- Right half of a walking toy dog's chassis. It carries the drive, cells, legs and head, and is the tray the dog is built in.
- Datum: mid-plane x = 0, x outward to this side, floor z = 0, y rearward; places are (y, z) in mm.
- Gearbox: reaches x = 19. Locating bosses 13.4 across at (-40, 87) and 4 across at (3, 90).
- Cranks sweep outside x = 23.1.
- Legs: bore 6.25, pivots at (-40, 70) and (52, 70), inner face at x = 28.1, hub 5 long; a side cover steadies the outer end. The cover is also screwed on at (-20, 52) and (31, 50.5), where it seats at x = 31.
- Battery box: 33 wide, 60 long, centred on y = 30, from z = 44 to 75; cells go in from below, through a door 33 wide that runs from y = -3.7 to 66.8. A fuse board lies on the box from y = 29.7, 25 wide as far as y = 53.7 and 33 wide behind that.
- Sounder: axis z = 58.5, outlet at the chest; its spring pushes rearward with 4.2 N at y = -1.7. Its reed holder is 16.6 across, with a wider flange from y = -55.5 to -54.3.
- Tail staff: 5 across, through (58, 89), leaning 30° forward. A drive rod, its outer face at x = 9.4, sits on the staff's side arm and must be kept from sliding off. The tail, 7.5 across, branches off the staff, leaves through the back at y = 61 and swings 23° each way about the staff.
- Head: hangs on its own post, 7.8 across, round a screw at (-34, 139); its slot takes a neck 16 wide, out to x = 7.
- Lead leaves the back at y = 18.5, in a strain relief 5 across at the wall.
- Pull on a paw: 90 N down, at x = 36. The left half closes onto this one.
- 100,000 a year.

Everything has to lie in this half before the other closes, so the seats that must hold loose pieces are here: the bark spring's pocket and a fork for the tail rod.

ABS, injection moulded and pulled sideways, suits a large shell with many bosses. The door window, tail slot, lead hole and sound hole all cross the parting, so each half has an open notch and the mould needs no slides.

The wall is 2 mm, with its outer face at x = 22.5. That leaves 0.6 mm to the cranks. Rings inside take the gearbox's bosses.

Each leg turns on a 6 mm post standing on a 16 mm thrust ring, which bears a leg pushed inward. A 90 N pull on the paw, 8 mm outside the post's root, gives 720 N mm / 22 mm³ = 33 MPa if the post bears it alone. That is near the limit of ABS; the cover at the post's end takes a share, and the joint is to be tested.

Five screw posts carry the threads, with 5.2 mm spigots that align the halves. The neck post is hollow, to keep its wall even.

CAD program (build123d, mm):

```python
"""Right torso half. Its x and y are the dog's y and z, and the parting is z = 0. It is drawn toward +z and mirrored at the end, so the finished half lies toward -z."""

import math
from build123d import *

FRONT_Y = -40
REAR_Y = 52
PIVOT_Z = 70
WALL, SHELL, RIB_T = 1.5, 2, 1.4
DRAFT = 1
RIB_DRAFT = 0.6
PLAY = 0.1
SCREW_L = 8
PILOT = 2.1
SCREW_HOLE = 2.8
HEAD_ROOM = 5.3
POST_D, SPIGOT_D, SPIGOT_H, SCREW_SEAT = 7.8, 5.2, 1, 2.5  # screw posts, whose spigots set the halves to each other


def polar(r, angle, about=(0, 0)):
    return about[0] + r * math.cos(math.radians(angle)), about[1] + r * math.sin(math.radians(angle))


def bearing(a, b):
    return math.degrees(math.atan2(b[1] - a[1], b[0] - a[0]))


MODULE = 0.5
PINION, WHEEL, LEG_WHEEL, FACE = 10, 40, 45, 3
STAGE, LEG_STAGE = MODULE * (PINION + WHEEL) / 2, MODULE * (PINION + LEG_WHEEL) / 2 - 0.03  # set close, as the legs' load parts it
LEG_ARM = 17
CRANK_AT = FRONT_Y, PIVOT_Z + LEG_ARM
CLUTCH_AT = polar(LEG_STAGE, 8, CRANK_AT)
BARK_AT = polar(STAGE, 0, CLUTCH_AT)
PIN_X = 30.6
BARK_GEAR_X = -6.6
GEARBOX_X = 19
GEARBOX_PEG, PEG_D, CRANK_BOSS_D = (3, 90), 4, 13.4
HEM_Z, BACK_Z, CHEST_Y, NAPE_Z = 44, 108.5, -59, 126
TORSO = [(CHEST_Y, HEM_Z), (75, HEM_Z), (75, BACK_Z), (-14.5, BACK_Z), (-14.5, NAPE_Z), (-43, NAPE_Z), (CHEST_Y, 109)]
TORSO_X, TORSO_R, TORSO_EDGE = 22.5, 8, 7
TORSO_SCREWS = [(-10.5, 48.6), (33, 103.5), (70, 99), (70, 62)]
LUG_AT, LUG_W, LUG_X = (-34, 139), 16, 7
NECK_SCREW = LUG_AT[0], 130.3
LEAD_Y = 18.5
LEG_X = 28.1
LEG_DEEP = 12
HUB_L = 5
PIVOT_D = 6
THRUST_D = 16
COVER_X = PIN_X + 0.4 + WALL
HOOD_X = LEG_X + LEG_DEEP + 0.3 + WALL
COVER_SCREWS = [(-20, 52), (31, 50.5)]
PIVOT_X, PIVOT_SPIGOT, WEAR_RIB_Z = LEG_X + HUB_L + 2 * PLAY, 0.8, 51.5
BELLOWS_Z = 58.5
SOUND_HOLE = 8.3
BELLOWS_MOUTH = 4.7
REED_FLANGE = 1.2
REED_CAP = 16.6
PAD_Y = -17.5
PAD_T = 3
ARM_AT = (58, BARK_AT[1])
STAFF_TILT = 30
STAFF_D = 5
STAFF_BEARINGS = (-7.2, 14.6)
TAIL_SLOT = (55.2, 65.8, 9.2)
ROD_X = BARK_GEAR_X - FACE + 2 * PLAY
ROD_T = 2
ROD_EYE = 10
BAY_W, BAY_L, BAY_H, BAY_WALL = 29.8, 57, 29.6, 1.3
BAY_Y = 30
DOOR_SCREW_Y = 33.8
BOX_W, BOX_L = (size + 2 * (BAY_WALL + BAY_H * math.tan(math.radians(RIB_DRAFT))) for size in (BAY_W, BAY_L))
HOOK_ROOM = 3.6
FUSE_BOARD = (25, 32)
UP = (Align.CENTER, Align.CENTER, Align.MIN)
CUT = Mode.SUBTRACT


def slope(length, angle=DRAFT):
    return abs(length) * math.tan(math.radians(angle))


def boss(at, d, root, tip, mode=Mode.ADD, draft=DRAFT):
    """A round boss or hole along z: d across at its tip, and wider toward its root by the draft."""
    with Locations(Plane((*at, root), (1, 0, 0), (0, 0, tip - root))):
        if draft:
            return Cone(d / 2 + slope(tip - root, draft), d / 2, abs(tip - root), align=UP, mode=mode)
        return Cylinder(d / 2, abs(tip - root), align=UP, mode=mode)


def drawn(sketch, root, tip, mode=Mode.ADD, draft=0):
    """A sketch drawn along z from root to tip, narrowing by the draft."""
    faces = [face if face.normal_at().Z * (tip - root) > 0 else -face for face in (Pos(0, 0, root) * sketch).faces()]
    return extrude(faces, abs(tip - root), taper=draft, mode=mode)


def rib(x0, x1, y0, y1, root, tip, mode=Mode.ADD, draft=RIB_DRAFT):
    """A square rib or pocket along z; its sizes hold at the tip."""
    with BuildSketch() as plan:
        with Locations(((x0 + x1) / 2, (y0 + y1) / 2)):
            Rectangle(abs(x1 - x0) + 2 * slope(tip - root, draft), abs(y1 - y0) + 2 * slope(tip - root, draft))
    return drawn(plan.sketch, root, tip, mode, draft)


def rod(start, end, d, mode=Mode.ADD):
    """A round bar or bore between two points."""
    with Locations(Plane(start, z_dir=Vector(end) - Vector(start))):
        return Cylinder(d / 2, math.dist(start, end), align=UP, mode=mode)


def tub(corners, radius, depth, edge, inset=0.0):
    """Half of a housing, solid: a rounded side outline drawn from the parting, with a round edge."""
    with BuildPart() as body:
        with BuildSketch() as outline:
            Polygon(*corners, align=None)
            hollow = [b for a, b, c in zip(corners, corners[1:], corners[2:]) if (bearing(b, c) - bearing(a, b)) % 360 > 180]
            fillet([v for v in outline.vertices() if (v.X, v.Y) in hollow], WALL)
            fillet([v for v in outline.vertices() if (v.X, v.Y) in corners], radius)
            if inset:
                offset(amount=-inset)
        extrude(amount=depth - inset, taper=DRAFT)
        fillet(body.faces().sort_by(Axis.Z)[-1].edges(), edge - inset)
    return body.part


def screw_post(at, side, depth, within):
    """A hollow post from the wall to the parting. The left half takes the screw's head, the right half its thread."""
    add(boss(at, POST_D, depth, 0, Mode.PRIVATE, RIB_DRAFT) & within)
    if side > 0:
        boss(at, HEAD_ROOM, depth + WALL, SCREW_SEAT, CUT, RIB_DRAFT)
        boss(at, SPIGOT_D + PLAY, 0, SPIGOT_H + PLAY, CUT, 5)
        boss(at, SCREW_HOLE, 0, depth, CUT, 0)
    else:
        boss(at, SPIGOT_D, 0, -SPIGOT_H, draft=5)
        boss(at, HEAD_ROOM, depth + WALL, SCREW_L - SCREW_SEAT, CUT, RIB_DRAFT)
        boss(at, PILOT - PLAY, -SPIGOT_H, SCREW_L - SCREW_SEAT, CUT, RIB_DRAFT)


def on_side(part, side):
    return part if side > 0 else mirror(part, Plane.XY)


SPRING_WALL_Y = BAY_Y - BOX_L / 2 - RIB_T - 2 * PLAY
BARK_SPRING = 11, 0.65, SPRING_WALL_Y - PAD_Y - PAD_T / 2
DOOR_WINDOW = BAY_Y - BOX_L / 2 - HOOK_ROOM - PLAY, BAY_Y + DOOR_SCREW_Y + 3
RELIEF_GROOVE = 5, 2.6
side = -1

body, floor = tub(TORSO, TORSO_R, TORSO_X, TORSO_EDGE), TORSO_X - SHELL
box_top = HEM_Z + BAY_H + BAY_WALL + 2 * PLAY
with BuildPart() as half:
    add(body)
    with BuildSketch(mode=Mode.PRIVATE) as lug:  # the neck post
        with Locations((LUG_AT[0], LUG_AT[1] - LUG_W / 2)):
            SlotCenterToCenter(LUG_W, LUG_W, rotation=90)
    post = drawn(lug.sketch, 0, LUG_X, draft=DRAFT)
    add(tub(TORSO, TORSO_R, TORSO_X, TORSO_EDGE, SHELL), mode=CUT)
    drawn(offset(lug.sketch, -SHELL, mode=Mode.PRIVATE), 0, LUG_X - SHELL, CUT, DRAFT)
    boss(LUG_AT, POST_D + 3 * PLAY, LUG_X, 0, CUT, 0)
    for at in TORSO_SCREWS:
        screw_post(at, side, TORSO_X - 1, body)
    screw_post(NECK_SCREW, side, LUG_X - 1, post)
    for at, d in ((CRANK_AT, CRANK_BOSS_D), (GEARBOX_PEG, PEG_D)):
        boss(at, d + 2 * WALL, floor, GEARBOX_X + PLAY)
        boss(at, d + 2 * PLAY, GEARBOX_X, TORSO_X, CUT)
    for y in (FRONT_Y, REAR_Y):  # a leg turns on the post, whose end sets the side cover
        boss((y, PIVOT_Z), THRUST_D, TORSO_X, LEG_X - PLAY)
        boss((y, PIVOT_Z), THRUST_D - 2 * RIB_T, LEG_X - PLAY, TORSO_X, CUT)
        boss((y, PIVOT_Z), PIVOT_D + 2.6, TORSO_X, LEG_X - PLAY)
        boss((y, PIVOT_Z), PIVOT_D, LEG_X - PLAY, PIVOT_X + PIVOT_SPIGOT, draft=RIB_DRAFT)
        chamfer(half.faces().filter_by(Plane.XY).sort_by_distance((y, PIVOT_Z, HOOD_X))[0].edges(), 0.3)
        boss((y, PIVOT_Z), HEAD_ROOM, floor, PIVOT_X - SCREW_L, CUT)
        boss((y, PIVOT_Z), PILOT - PLAY, PIVOT_X + PIVOT_SPIGOT, PIVOT_X - SCREW_L + WALL, CUT, RIB_DRAFT)
    rib(FRONT_Y - 9, FRONT_Y + 9, WEAR_RIB_Z, WEAR_RIB_Z + RIB_T, TORSO_X, LEG_X - 2 * PLAY)  # bears a front leg that is pushed inward
    for at in COVER_SCREWS:
        boss(at, SPIGOT_D, TORSO_X - 1, COVER_X - WALL)
        boss(at, PILOT - PLAY, COVER_X - WALL, COVER_X - SCREW_L - 0.7, CUT, RIB_DRAFT)
    rib(BAY_Y - 18, BAY_Y + 12, box_top, box_top + RIB_T, floor, FUSE_BOARD[0] / 2 + 1)  # holds the battery box down
    reach = BARK_SPRING[0] / 2 + 0.2
    rib(SPRING_WALL_Y - 3, SPRING_WALL_Y + PLAY * (side < 0) - 0.5 * (side > 0), BELLOWS_Z - RIB_T / 2, BELLOWS_Z + RIB_T / 2, floor, reach)
    if side < 0:  # the bark spring's seat lies wholly in this half, so that it keeps the spring until the other is on
        rib(SPRING_WALL_Y, SPRING_WALL_Y + 1.2, BELLOWS_Z - reach - 1.2, BELLOWS_Z + reach + 1.2, floor, 0.4 - reach)
        for way in (-1, 1):
            rib(SPRING_WALL_Y - 3, SPRING_WALL_Y + 1.2, BELLOWS_Z + way * reach, BELLOWS_Z + way * (reach + 1.2), floor, 0.4 - reach)
    for low, rear in ((STAFF_BEARINGS[0] - SHELL, 20), (STAFF_BEARINGS[1], 4.5)):  # the tail staff's bearings
        with BuildSketch(mode=Mode.PRIVATE) as shelf:
            with Locations(Location(ARM_AT, STAFF_TILT) * Pos(-5, low - PLAY)):
                Rectangle(5 + rear, SHELL + 2 * PLAY, align=Align.MIN)
        add(drawn(shelf.sketch, floor + 0.5, 0, Mode.PRIVATE, RIB_DRAFT) & body)
        rod(*((*polar(low + past, 90 + STAFF_TILT, ARM_AT), 0) for past in (-0.5, SHELL + 0.5)), STAFF_D + 2 * PLAY, CUT)
    add(rib(TAIL_SLOT[0] - 2.4, TAIL_SLOT[0] - 0.8, BACK_Z - 4, BACK_Z - 1, floor + 0.5, 0, Mode.PRIVATE) & body)  # ties the upper bearing to the back
    rib(*TAIL_SLOT[:2], BACK_Z - SHELL - 0.6, BACK_Z + 1, 0, TAIL_SLOT[2], CUT)  # its ends stop a tail that is forced aside
    rod((LEAD_Y, BACK_Z - SHELL - 1, 0), (LEAD_Y, BACK_Z + 1, 0), RELIEF_GROOVE[0], CUT)
    if side < 0:  # a fork that guides the tail rod, and keeps it on the staff's arm
        fork = ARM_AT[0] - ROD_EYE - 3
        rib(fork, fork + RIB_T, ARM_AT[1] - 7, ARM_AT[1] + 7, floor, -ROD_X - ROD_T - 1)
        rib(fork - 1, fork + 3, ARM_AT[1] - 5.5, ARM_AT[1] + 5.5, 0, 0.4 - ROD_X, CUT)
    mouth = CHEST_Y + BELLOWS_MOUTH
    add(rib(mouth + 2 * PLAY, mouth + 2 * PLAY + RIB_T, HEM_Z + 1, BELLOWS_Z + REED_CAP / 2 + 2.5, floor + 0.5, 0, Mode.PRIVATE) & body)  # a saddle for the reed holder
    rod((mouth - PLAY, BELLOWS_Z, 0), (mouth + 2, BELLOWS_Z, 0), REED_CAP + 3 * PLAY, CUT)
    for way in (-1, 1):  # these bear the reed holder's flange
        add(rib(CHEST_Y + 1, mouth - REED_FLANGE - 2 * PLAY, BELLOWS_Z + way * 5, BELLOWS_Z + way * (5 + RIB_T), floor + 0.5, 0, Mode.PRIVATE) & body)
    rod((CHEST_Y - 1, BELLOWS_Z, 0), (CHEST_Y + SHELL + 0.5, BELLOWS_Z, 0), SOUND_HOLE, CUT)
    rib(*DOOR_WINDOW, HEM_Z - 2, HEM_Z + SHELL + 1, 0, BOX_W / 2 + PLAY, CUT)

result = on_side(half.part, side)
```
